In a vacuum pump's discharge valve, a spring steel reed 0.3 mm thick lifts off two 9 mm ports 143 times a second, and something must limit how far it bends. Take the line through the reed's two M4 screws, on its outer face, as datum: the screws are 24 mm apart, the ports lie 30 mm below them, and two 15 mm wide fingers, also 24 mm apart, end 37.5 mm below. The ports should open fully, yet bending stress in the reed (190 GPa) must stay below 300 MPa. The partly oil-filled room round it reaches 11 mm above the datum, 41 mm below, 23 mm to each side and 7.7 mm outward; 1,500 pumps a year need one each.

The stop should bend the reed evenly, so it follows an arc and has no sharp edge for the reed to fold over. A port of diameter d is fully open at a lift of d/4, here 2.25 mm.

I bend the plate to 120 mm inside radius, which puts 122 mm against the reed. The lift at the port's centre is then 122 − √(122² − 24.5²) = 2.5 mm, and the reed sees 190,000 × 0.3 / (2 × 122) = 234 MPa. After 13° of arc a straight 5 mm tail backs the fingers to their ends.

It is laser cut from 2 mm DC01, bent, tumbled and blackened. One plate 39 mm wide covers both fingers. The flat part reaches 5.5 mm past the screws' line, so the 4.5 mm holes stay 3.2 mm clear of the bend and the screw heads sit flat. The tail stands 6.2 mm off the reed's face, inside the 7.7 mm allowed.

The model, in OpenSCAD:

```openscad
// Reed stop. The origin lies midway between the screws on the reed's outer face;
// +X points down towards the ports, +Z outward from the reed.

$fn = 96;

PORT_PITCH = 24;
REED_W = 15;
REED_ROOT = 5.5;
STOP_T = 2;
STOP_R = 120;
STOP_ANGLE = 13;
STOP_TAIL = 5;

STOP_W = PORT_PITCH + REED_W;
CORNER_R = 3;
HOLE_R = 2.25;
ARC_STEPS = 26;
eps = 0.01;

// Point on the curve at radius r and angle a, moved on by tail along its tangent
function curve(r, a, tail = 0) = [
    REED_ROOT + r * sin(a) + tail * cos(a),
    STOP_R + STOP_T - r * cos(a) + tail * sin(a)
];

// Side view: flat root, curve and straight tail
module profile() {
    polygon(concat(
        [[-REED_ROOT, 0]],
        [for (i = [0 : ARC_STEPS]) curve(STOP_R + STOP_T, STOP_ANGLE * i / ARC_STEPS)],
        [curve(STOP_R + STOP_T, STOP_ANGLE, STOP_TAIL)],
        [curve(STOP_R, STOP_ANGLE, STOP_TAIL)],
        [for (i = [ARC_STEPS : -1 : 0]) curve(STOP_R, STOP_ANGLE * i / ARC_STEPS)],
        [[-REED_ROOT, STOP_T]]
    ));
}

// Cutter that rounds both corners of a strip ending at x = 0
module end_corners() {
    for (side = [0, 1])
        mirror([0, side, 0])
            translate([-CORNER_R, STOP_W / 2 - CORNER_R, -eps])
                linear_extrude(STOP_T + 2 * eps)
                    difference() {
                        square(CORNER_R + eps);
                        circle(CORNER_R);
                    }
}

difference() {
    rotate([90, 0, 0])
        linear_extrude(STOP_W, center = true)
            profile();

    // Root end
    translate([-REED_ROOT, 0, 0])
        mirror([1, 0, 0])
            end_corners();

    // Tail end
    translate([REED_ROOT, 0, STOP_R + STOP_T])
        rotate([0, -STOP_ANGLE, 0])
            translate([STOP_TAIL, 0, -(STOP_R + STOP_T)])
                end_corners();

    // Screw holes
    for (y = [-PORT_PITCH / 2, PORT_PITCH / 2])
        translate([0, y, -eps])
            cylinder(r = HOLE_R, h = STOP_T + 2 * eps);
}
```
